A lamp's mode switch sits inside a sealed housing and has to be pressed from outside, through rain, frost and sun. The housing offers a round recess, 15.6 mm across at its floor and 10 mm deep; the floor is 2 mm thick with an 8 mm hole in the middle. Taking the floor's outer face as datum, the switch's 3.5 mm stem ends 9.4 mm inward on the same axis. It needs 1.6 N and moves 0.25 mm. The piece must seal the hole, go in by hand from outside without glue and not hold the switch down. 200,000 a year are wanted.

One silicone piece can be seal, spring and button together, and silicone stays soft in frost. It is compression moulded, parted under the flange, and the bead strips out of the mould.

A 12 mm flange lies on the floor and a 9.6 mm bead snaps through the 8 mm hole. They stand 1.6 mm apart on a 2 mm floor, so they pinch it by 0.4 mm. The neck is 8.4 mm thick and fills the hole.

A membrane 0.7 mm thick carries a 4 mm knob and plunger. The plunger ends 0.2 mm short of the switch, so the cap at rest doesn't press it; gap and switch travel take 0.45 mm. The plunger is 10 mm of soft silicone, and at 50 Shore A (about 2.5 MPa) it shortens under the switch's 1.6 N by 1.6 × 10 / (2.5 × 12.6) = 0.5 mm. So a push of about 1 mm works the switch, and the knob has room for it, as it stands 2 mm above the flange. The knob stands 3.5 mm above the floor, well down in the recess.

The model, in FreeCAD:

```python
"""Button cap. Its flange and bead pinch the floor of the recess (z = 0); a membrane carries the knob and the plunger, which ends just short of the switch."""

import math

import FreeCAD as App
import Part
from FreeCAD import Vector

WALL = 2
PLAY = 0.2
LIP = 1
CONTROL_Z = 9.5
CONTROL_T = 1.6
RECESS_Z = 30
CAP_HOLE_D = 8
CAP_D, CAP_T, BEAD_D, BEAD_T = 12, 1.5, 9.6, 1.2
PLUNGER_D, KNOB_H, MEMBRANE_T = 4, 2, 0.7
SWITCH_H = 9.5

tip = CONTROL_Z + CONTROL_T + SWITCH_H + PLAY - RECESS_Z
neck, bead, skirt = CAP_HOLE_D / 2 + PLAY, 2 * PLAY - WALL, CAP_HOLE_D / 2 - LIP


def rounded_corner(x, z):
    """Quarter arc of radius LIP that rounds the outer top corner at (x, z)."""
    d = LIP * (1 - math.sqrt(0.5))
    return Part.Arc(
        Vector(x, 0, z - LIP), Vector(x - d, 0, z - d), Vector(x - LIP, 0, z)
    ).toShape()


outline = Part.makePolygon([
    Vector(0, 0, CAP_T + KNOB_H),
    Vector(0, 0, tip),
    Vector(PLUNGER_D / 2, 0, tip),
    Vector(PLUNGER_D / 2, 0, CAP_T - MEMBRANE_T),
    Vector(skirt, 0, CAP_T - MEMBRANE_T),
    Vector(skirt, 0, bead - BEAD_T - LIP),
    Vector(neck - 2 * PLAY, 0, bead - BEAD_T - LIP),
    Vector(BEAD_D / 2, 0, bead - LIP / 2),
    Vector(BEAD_D / 2, 0, bead),
    Vector(neck, 0, bead),
    Vector(neck, 0, 0),
    Vector(CAP_D / 2, 0, 0),
    Vector(CAP_D / 2, 0, CAP_T - LIP),
])
step = Part.makePolygon([
    Vector(CAP_D / 2 - LIP, 0, CAP_T),
    Vector(PLUNGER_D / 2, 0, CAP_T),
    Vector(PLUNGER_D / 2, 0, CAP_T + KNOB_H - LIP),
])
top = Part.makePolygon([
    Vector(PLUNGER_D / 2 - LIP, 0, CAP_T + KNOB_H),
    Vector(0, 0, CAP_T + KNOB_H),
])

profile = Part.Wire(
    outline.Edges
    + [rounded_corner(CAP_D / 2, CAP_T)]
    + step.Edges
    + [rounded_corner(PLUNGER_D / 2, CAP_T + KNOB_H)]
    + top.Edges
)

result = Part.Face(profile).revolve(Vector(0, 0, 0), Vector(0, 0, 1), 360)
Part.show(result)
```
